Please design the cushion that ends each stroke of an air slide. It must absorb 0.04 J while the pistons keep pushing with 70 N, and hold the peak near 300 N.

It is carried by a metal seat with a face 6.5 mm across. From that face a 2.0 mm bore runs 3 mm deep, then opens into a recess 2.8 mm wide and 2 mm deep. The cushion is struck by a flat-ended M5 stud that stands inside a 7.5 mm counterbore. At first contact the moving table has only 1 mm left before metal meets metal. Users should be able to change a worn cushion without dismantling the table. Temperature runs from -10 to 60 °C, at 20 double strokes a minute. Each slide has one at either end: 3,000 a year.

Energy and peak force set the squeeze. For an elastic cushion, 300 N × s / 2 = 0.04 J + 70 N × s, which gives s = 0.5 mm. That is half of the 1 mm available.

I use a TPU head 6.3 mm across and 1.8 mm high, so 0.5 mm is 28 % of its height. It enters the 7.5 mm counterbore with 0.6 mm all round, and its edge is rounded by 0.6 mm. The real stiffness and the wear under the stud's small tip must be tested.

Behind the head, a 1.9 mm stem fills the 3 mm bore. It ends in a barb 2.6 mm wide that tapers to 1.6 mm, so it pushes in by hand, snaps into the recess and can be pulled out again. Injection moulding makes head, stem and barb in one piece. The tool parts under the head, and two slides form the stem and open before the barb is drawn.

The part in build123d (millimetres):

```python
"""Bumper. Its barb snaps into the recess behind the seat's bore."""

from typing import NamedTuple
from build123d import *

COARSE = {1.6: 0.35, 2.5: 0.45, 3: 0.5, 4: 0.7, 5: 0.8}


class HoleSize(NamedTuple):
    """kind: drill, ream, tap or mill. head: diameter and depth of a counterbore, corner: the radius at its floor. lead: chamfer at the mouth. way: diameter and depth of an air way beyond a thread."""
    kind: str
    d: float
    depth: float
    blind: bool = False
    head: tuple = ()
    lead: float = 0.2
    fine: float = 0
    runs_on: float = 0
    corner: float = 0
    way: tuple = ()

    @property
    def pitch(self):
        return self.fine or COARSE[self.d]

    @property
    def pilot(self):
        """Diameter and depth of the drill that goes first."""
        if self.kind == "tap":
            return round(self.d - self.pitch, 2), self.runs_on or self.depth + 2 * self.pitch * self.blind
        if self.kind == "ream":
            return round(self.d - 0.2, 1), self.depth + 0.6 * self.blind
        return self.d, self.depth


SHANK_L = 4
BUMPER_SEAT_H = 1
BARB_RECESS = HoleSize("drill", 2.8, 2, True, lead=0)
BUMPER_D, BUMPER_H = 6.3, 1.8
BUMPER_STEM_D, BARB_D, BARB_TIP_D, BARB_L = 1.9, 2.6, 1.6, 1.4
BUMPER_STEM_L = BUMPER_SEAT_H + SHANK_L - BARB_RECESS.depth
LEAD_IN = 0.3
ON_FLOOR = (Align.CENTER, Align.CENTER, Align.MIN)
HANGING = (Align.CENTER, Align.CENTER, Align.MAX)

with BuildPart() as bumper:
    Cylinder(BUMPER_D / 2, BUMPER_H, align=ON_FLOOR)
    fillet(bumper.edges().sort_by(Axis.Z)[-1], 2 * LEAD_IN)
    Cylinder(BUMPER_STEM_D / 2, BUMPER_STEM_L, align=HANGING)
    with Locations((0, 0, -BUMPER_STEM_L)):
        Cone(BARB_TIP_D / 2, BARB_D / 2, BARB_L, align=HANGING)

result = bumper.part
```
